Please design the end bell that closes a step motor's rear and centres its rotor. Datum: the face on the stator, z to the rear.

- Stator: bore 38.15 H6, 60 mm lobed section. The 38 mm rotor in it ends at z = -2.5. The air gap is 0.075 mm, so bore and bearing must agree within 0.025 mm.
- Bearing 22 × 7 mm, sliding, its front face at z = 0, with a wave spring of 60 N at 1.6 mm behind it. Belt load 38 N. A 7 mm shaft passes through.
- Winding: eight-sided, 26.95 mm from axis to flat, open inside to 20.05 mm from the axis, with pins up to z = 9.8. A plug 15.8 × 3.6 mm passes to the rear, 22.8 mm below the axis.
- M3 screws: four from the front at (±26.5, ±16), reaching 7.1 mm in; four from the rear at (±16, ±26.5), reaching 9.3 mm.
- Plastic barrier behind: 19.84 mm spigot, 1 mm long; on a 15.2 mm radius, a 2.4 mm peg at 45° and M2.5 screws at 135° and 315°, reaching 3.5 mm.

Nothing beyond z = 14. 6,000 a year, from a die without slides.

The bell has to centre a bearing on the stator bore and still leave a deep room for the winding. Die-cast A380 gives that room, 10.6 mm deep, in one pull; the precise faces are turned afterwards.

A 38.145 mm spigot, 1.5 mm high, enters the stator, and the 22 H6 seat is turned in the same holding, which keeps them true to 0.025 mm. The seat runs to z = 8.6: 7 mm of bearing and 1.6 mm of spring. Behind it a 2.7 mm web remains before the barrier's 20 mm register.

The bell ends at z = 12.5, so the floor of the winding room is 1.9 mm thick. The plug passes it through a 17.4 × 4.4 mm slot, cored from the rear.

Four pockets lighten the boss round the bearing. The ribs between them are 4 mm wide at the stator face and stand at the diagonals, where the M2.5 holes are drilled 5.5 mm deep and would otherwise break into a pocket. All eight M3 holes are tapped right through.

The part in FreeCAD (millimetres):

```python
"""Rear bell."""

import FreeCAD as App
import Part
from FreeCAD import Vector
from math import asin, atan2, cos, degrees, hypot, radians, sin, tan

FRAME = 60
REAR_L = 12.5
DRAFT = 1  # outer walls of castings and mouldings
CORE_DRAFT = 3  # walls that shrink onto the die
STOCK = 0.5  # on cast faces that are machined
BREAK = 0.3  # lead-in chamfers
BOLT_SQUARE = 47.14
TIE_X, TIE_Y = 26.5, 16
M3 = 3
M25 = 2.5
M25_CORE = 2.05
LOBE_R = FRAME / 2 - TIE_X
RELIEF_R = hypot(TIE_X - BOLT_SQUARE / 2, TIE_Y - BOLT_SQUARE / 2) - LOBE_R


def corners(x, y):
    return [(x, y), (-x, y), (-x, -y), (x, -y)]


def turned(at, angle):
    return at[0] * cos(radians(angle)) - at[1] * sin(radians(angle)), at[0] * sin(radians(angle)) + at[1] * cos(radians(angle))


TIES = corners(TIE_X, TIE_Y)
HOUSING_SCREWS = corners(TIE_Y, TIE_X)
BEARING_W = 7
SEAT_D = 22.005
SPRING_ROOM = 1.6
POCKET_R = 27.35  # half the width of the eight-sided room for the coil ends
REAR_POCKET_DEPTH = 10.6
SPIGOT_H = 1.5
SPIGOT_RUNOUT = 0.2
HUB_D, BOSS_BORE = 27, 33.8
REAR_GROOVE_DEPTH = 9
REAR_RIB_T = 4
SHAFT_HOLE_D = 9
REGISTER_D, REGISTER_H = 20, 1.2
RIB_R = (HUB_D + BOSS_BORE) / 4
BARRIER_SCREWS = [turned((RIB_R, 0), angle) for angle in (135, 315)]
BARRIER_THREAD, BARRIER_DRILLED = 4.5, 5.5
CLOCK_AT, CLOCK_D, CLOCK_DEPTH = turned((RIB_R, 0), 45), 2.5, 2.5  # the barrier's peg
ROTOR_D = 38
AIR_GAP = 0.075
STATOR_BORE = ROTOR_D + 2 * AIR_GAP
SPIGOT_D = STATOR_BORE - 0.005  # js6 in the honed H6 bore
PHASE_R = 22.8
PASSAGE_L, PASSAGE_W = 17.4, 4.4  # in the rear bell
ROOM_DRAFT = 2


def slope(depth, angle):
    return depth * tan(radians(angle))


def arc(at, radius, start, end):
    """Three points of an arc: its start, middle and end."""
    return [Vector(at[0] + radius * cos(radians(a)), at[1] + radius * sin(radians(a)), 0) for a in (start, (start + end) / 2, end)]


def closed(arcs):
    """A closed wire through the arcs, with straight lines where they don't meet."""
    edges = []
    for this, following in zip(arcs, arcs[1:] + arcs[:1]):
        edges.append(Part.Arc(*this).toShape())
        if this[2].distanceToPoint(following[0]) > 1e-6:
            edges.append(Part.LineSegment(this[2], following[0]).toShape())
    return Part.Wire(edges)


def frame_outline(inset):
    """The motor's section: eight lobes for screws, and a hollow at each corner for the mounting bolts."""
    bolt = BOLT_SQUARE / 2
    meet = degrees(atan2(bolt - TIE_Y, bolt - TIE_X))
    arcs = []
    for angle in range(0, 360, 90):
        arcs += [
            arc(turned((TIE_X, TIE_Y), angle), LOBE_R - inset, angle, angle + meet),
            arc(turned((bolt, bolt), angle), RELIEF_R + inset, angle + meet + 180, angle + 270 - meet),
            arc(turned((TIE_Y, TIE_X), angle), LOBE_R - inset, angle + 90 - meet, angle + 90),
        ]
    return closed(arcs)


def octagon(reach, corner):
    """Eight flats at reach from the axis."""
    center = ((reach - corner) / cos(radians(22.5)), 0)
    return closed([arc(turned(center, 45 * i + 22.5), corner, 45 * i, 45 * i + 45) for i in range(8)])


def slab(length, width, corner, at=(0, 0)):
    centers = corners(length / 2 - corner, width / 2 - corner)
    return closed([arc((at[0] + x, at[1] + y), corner, 90 * i, 90 * i + 90) for i, (x, y) in enumerate(centers)])


def pocket_mouth(outer, inner, side, corner):
    """A piece of a ring around +X, at side from the middle of the ribs at 45 degrees to both sides."""
    a = 45 - degrees(asin((side + corner) / (outer - corner)))
    b = 45 - degrees(asin((side + corner) / (inner + corner)))
    return closed([
        arc((0, 0), outer, -a, a),
        arc(turned((outer - corner, 0), a), corner, a, 135),
        arc(turned((inner + corner, 0), b), corner, 135, 180 + b),
        arc((0, 0), inner, b, -b),
        arc(turned((inner + corner, 0), -b), corner, 180 - b, 225),
        arc(turned((outer - corner, 0), -a), corner, 225, 360 - a),
    ])


def section(points):
    """Half a section through the axis, as (r, z), turned around the axis."""
    wire = Part.makePolygon([Vector(r, 0, z) for r, z in points + points[:1]])
    return Part.Face(wire).revolve(Vector(0, 0, 0), Vector(0, 0, 1), 360)


def drafted(outline, start, end, angle=DRAFT):
    """A prism that has the outline's size at z = start and narrows toward z = end."""
    first = outline(0).translated(Vector(0, 0, start))
    last = outline(slope(abs(end - start), angle)).translated(Vector(0, 0, end))
    return Part.makeLoft([first, last], True, True)


def edges_at(shape, z):
    return [e for e in shape.Edges if abs(e.CenterOfMass.z - z) < 1e-4]


def coil_room(depth, groove_depth, rib):
    """What the die takes out of a bell, from its seat at z = 0 toward +z: the room for the coil ends, and four pockets in the boss."""
    boss_r, top = SPIGOT_D / 2 + 0.3, -SPIGOT_H - STOCK - 1
    wider = slope(-top, CORE_DRAFT)

    def mouth(inset):
        return pocket_mouth(BOSS_BORE / 2 + wider - inset, HUB_D / 2 - wider + inset, rib / 2 - wider + inset, 1.5 - inset)

    pocket = drafted(mouth, top, groove_depth, CORE_DRAFT)
    pocket = pocket.makeFillet(0.7, edges_at(pocket, groove_depth))
    pockets = [pocket.rotated(Vector(0, 0, 0), Vector(0, 0, 1), angle) for angle in range(0, 360, 90)]

    reach = POCKET_R - slope(top, ROOM_DRAFT)
    room = drafted(lambda inset: octagon(reach - inset, 3 - inset), top, depth, ROOM_DRAFT)
    room = room.cut(Part.makeCone(boss_r + slope(top + 2, ROOM_DRAFT), boss_r + slope(depth + 2, ROOM_DRAFT), depth - top, Vector(0, 0, top)))
    room = room.makeFillet(0.8, edges_at(room, depth))
    return Part.makeCompound([room] + pockets)


def spigot_cut():
    """What the lathe takes off a bell's inner side, with the seat at z = 0 and the bell toward +z."""
    clear = -SPIGOT_H - 2 * STOCK
    return section([(0, clear), (FRAME, clear), (FRAME, 0), (SPIGOT_D / 2 + 2, 0), (SPIGOT_D / 2 + 2, SPIGOT_RUNOUT), (SPIGOT_D / 2, SPIGOT_RUNOUT),
                    (SPIGOT_D / 2, BREAK - SPIGOT_H), (SPIGOT_D / 2 - BREAK, -SPIGOT_H), (0, -SPIGOT_H)])


def phase_passage():
    wider = 2 * slope(REAR_L + STOCK - REAR_POCKET_DEPTH, CORE_DRAFT)

    def outline(inset):
        return slab(PASSAGE_L + wider - 2 * inset, PASSAGE_W + wider - 2 * inset, 1.2 - inset, (0, -PHASE_R))

    return drafted(outline, REAR_L + STOCK, REAR_POCKET_DEPTH, CORE_DRAFT)


def rear_bell_casting():
    casting = drafted(frame_outline, -STOCK, REAR_L + STOCK)
    casting = casting.fuse(Part.makeCylinder(SPIGOT_D / 2 + 2, SPIGOT_H, Vector(0, 0, -STOCK - SPIGOT_H))).removeSplitter()
    casting = casting.cut(coil_room(REAR_POCKET_DEPTH, REAR_GROOVE_DEPTH, REAR_RIB_T))
    return casting.cut(phase_passage())


def drills(diameter, places, top, depth):
    return [Part.makeCylinder(diameter / 2, depth, Vector(x, y, top - depth)) for x, y in places]


floor, back = BEARING_W + SPRING_ROOM, REAR_L + 2 * STOCK
bell = rear_bell_casting()
bell = bell.cut(spigot_cut())
# the bearing's seat, the shaft's hole, the barrier's register and the rear face
bell = bell.cut(section([(0, -SPIGOT_H), (SEAT_D / 2 + BREAK, -SPIGOT_H), (SEAT_D / 2, BREAK - SPIGOT_H), (SEAT_D / 2, floor), (SHAFT_HOLE_D / 2, floor), (SHAFT_HOLE_D / 2, REAR_L - REGISTER_H),
                         (REGISTER_D / 2, REAR_L - REGISTER_H), (REGISTER_D / 2, REAR_L - BREAK), (REGISTER_D / 2 + BREAK, REAR_L), (FRAME, REAR_L), (FRAME, back), (0, back)]))
for hole in drills(M3, TIES + HOUSING_SCREWS, back, back + SPIGOT_H):
    bell = bell.cut(hole)
# for the barrier's screws and its peg
for hole in (drills(M25, BARRIER_SCREWS, REAR_L, BARRIER_THREAD)
             + drills(M25_CORE, BARRIER_SCREWS, REAR_L, BARRIER_DRILLED)
             + drills(CLOCK_D, [CLOCK_AT], REAR_L, CLOCK_DEPTH)):
    bell = bell.cut(hole)

result = bell.removeSplitter()
Part.show(result)
```
